- The part holds the little fingertip in a powered therapy glove and lifts it when the hand is opened.
- Datum: the tip of its seam; distances run back toward the hand, and depths down from the seam.
- It is edge-stitched to a flat back panel 21 mm wide and 1.5 mm thick, whose round end is half an ellipse 21 mm long. The seam runs back on each side to the mouth, 50 mm from the tip.
- A nail plate 13 mm wide and 2.2 mm thick lies under the back panel, from 1.3 to 22.8 mm from the tip. Its nose is cemented into the pocket's tip, and lifts it.
- At the mouth a gusset of 1 mm lies under the back panel and reaches to 39 mm from the tip. Under the gusset lies a plate of 1.6 mm, which reaches to 41 mm.
- On the little finger's outer side, the mouth is sewn edge to edge to the cloth of the hand, which is 2 mm thick.
- The finger inside is up to 18 mm wide. It is about 14 mm deep where the round tip begins and 18 mm at the mouth.
- The finger's crease lies about 37 mm from the tip. The finger bends there, and cloth must not bunch in it.
- Load: about 6 N from the finger's pad.
- The sewers can't ease flat cloth into a double curve.
- 6,000 a year, worn on skin.

A round fingertip curves both ways, and the sewing room can't put that shape into a flat panel. The pocket is therefore blocked on a last from four-way stretch foam laminate of 1.5 mm, then trimmed at the seam and the mouth.

Inside it is 18 mm wide. Its depth grows at 9° from 14 mm at the start of the round tip to 18.6 mm at the mouth, so the finger's pad rests on cloth all along. That spreads the 6 N of lift. The section is a little fuller than an ellipse.

The finger shares that depth with the plates, so the cloth must stretch to let it in. Where the round tip begins, finger and nail plate need 14 + 2.2 = 16.2 mm, 2.2 mm more than the pocket has. At the mouth, finger, gusset and plate need 18 + 1 + 1.6 = 20.6 mm, 2 mm more. The first is the tighter: at most 2 × 2.2 = 4.4 mm on the 38 mm of cloth from seam to seam, or 12%. The knit locks only at about 80%, so the finger goes in, and fits snugly.

At the crease a wedge is cut from the palm side. Its point lies 37 mm from the tip and 9 mm under the seam, and it opens to about 7 mm. As the finger bends, the wedge closes where cloth would otherwise fold into the joint. Above its point the side walls stay whole and carry the pull.

The model, in FreeCAD:

```python
"""Little pocket."""

import FreeCAD as App
import Part
from FreeCAD import Vector
from math import cos, pi, radians, sin, tan

CLOTH = 1.5
FINGER_W = 21
DEPTH, TAPER, DOME, FULLNESS = 14, 9, 21, 2.5  # a pocket's depth where its round tip begins, the angle at which it deepens, that tip's length, and how full its section is
POCKET_L, LITTLE_POCKET_L = 74, 50
LITTLE_CUT_OUT = (37, 9, 3, 4)


def steps(a, b, count):
    return [a + (b - a) * k / count for k in range(count + 1)]


FAR = 200  # beyond any piece


def moved_out(rings, out):
    """Rings of points on a skin, which run anticlockwise round its length, each moved so far along the skin's normal."""
    def normal(k, i):
        ring = rings[k]
        around = ring[(i + 1) % len(ring)] - ring[i - 1]
        along = rings[min(k + 1, len(rings) - 1)][i] - rings[max(k - 1, 0)][i]
        return around.cross(along).normalize()

    return [[point + normal(k, i) * out for i, point in enumerate(ring)] for k, ring in enumerate(rings)]


def flattened(ring):
    """On the plane through its middle that lies square to X."""
    x = sum(point.x for point in ring) / len(ring)
    return [Vector(x, point.y, point.z) for point in ring]


def closed(ring):
    heading = (ring[1] - ring[-1]) * 0.5
    curve = Part.BSplineCurve()
    curve.interpolate(
        Points=[*ring, ring[0]],
        Parameters=[float(k) for k in range(len(ring) + 1)],
        InitialTangent=heading,
        FinalTangent=heading,
    )
    return Part.Wire([curve.toShape()])


def skin(rings, out):
    """The solid whose skin lies `out` outside the one through these rings."""
    first, *others, last = moved_out(rings, out)
    wires = [closed(ring) for ring in (flattened(first), *others, flattened(last))]
    return Part.makeLoft(wires, True, False, False, 8)


def oval(x, half, up, down, fullness):
    """A ring across X that is widest at z = 0, from its top. fullness: 2 is an ellipse, 3 is full."""
    def point(y, z):
        height = down if z < 0 else up
        size = (abs(y / half) ** fullness + abs(z / height) ** fullness) ** (1 / fullness)
        return Vector(x, y / size, z / size)

    return [point(-half * sin(a), (up * down) ** 0.5 * cos(a)) for a in steps(0, 2 * pi, 24)[:-1]]


def finger_depth(to_tip):
    """Inside a pocket, under its seam."""
    return DEPTH + (to_tip - DOME) * tan(radians(TAPER))


def finger_skin(out):
    """The last for all four pockets: origin at the tip, on the seam."""
    stations = [(x, 1) for x in steps(-POCKET_L - 6, -DOME, 8)[:-1]]
    stations += [((DOME - CLOTH) * sin(radians(a)) - DOME, cos(radians(a))) for a in (0, 18, 34, 48, 60, 70, 79, 87)]
    half = FINGER_W / 2 - CLOTH
    return skin([oval(x, half * f, half * f, finger_depth(-x) * f, FULLNESS) for x, f in stations], out)


def cut_out(from_tip, under, back, ahead):
    """The notch at the finger's crease: a wedge, seen from the side."""
    reach = 5  # times as far as the palm side
    apex, drop = Vector(-from_tip, -FINGER_W, -under), finger_depth(from_tip) + CLOTH - under
    outline = [apex, apex + Vector(ahead, 0, -drop) * reach, apex + Vector(-back, 0, -drop) * reach, apex]
    return Part.Face(Part.makePolygon(outline)).extrude(Vector(0, 2 * FINGER_W, 0))


length = LITTLE_POCKET_L
notch = LITTLE_CUT_OUT

below_seam = Part.makeBox(length + FAR, 2 * FAR, FAR, Vector(-length, -FAR, -FAR))
result = finger_skin(CLOTH).common(below_seam).cut(finger_skin(0)).cut(cut_out(*notch))
Part.show(result)
```
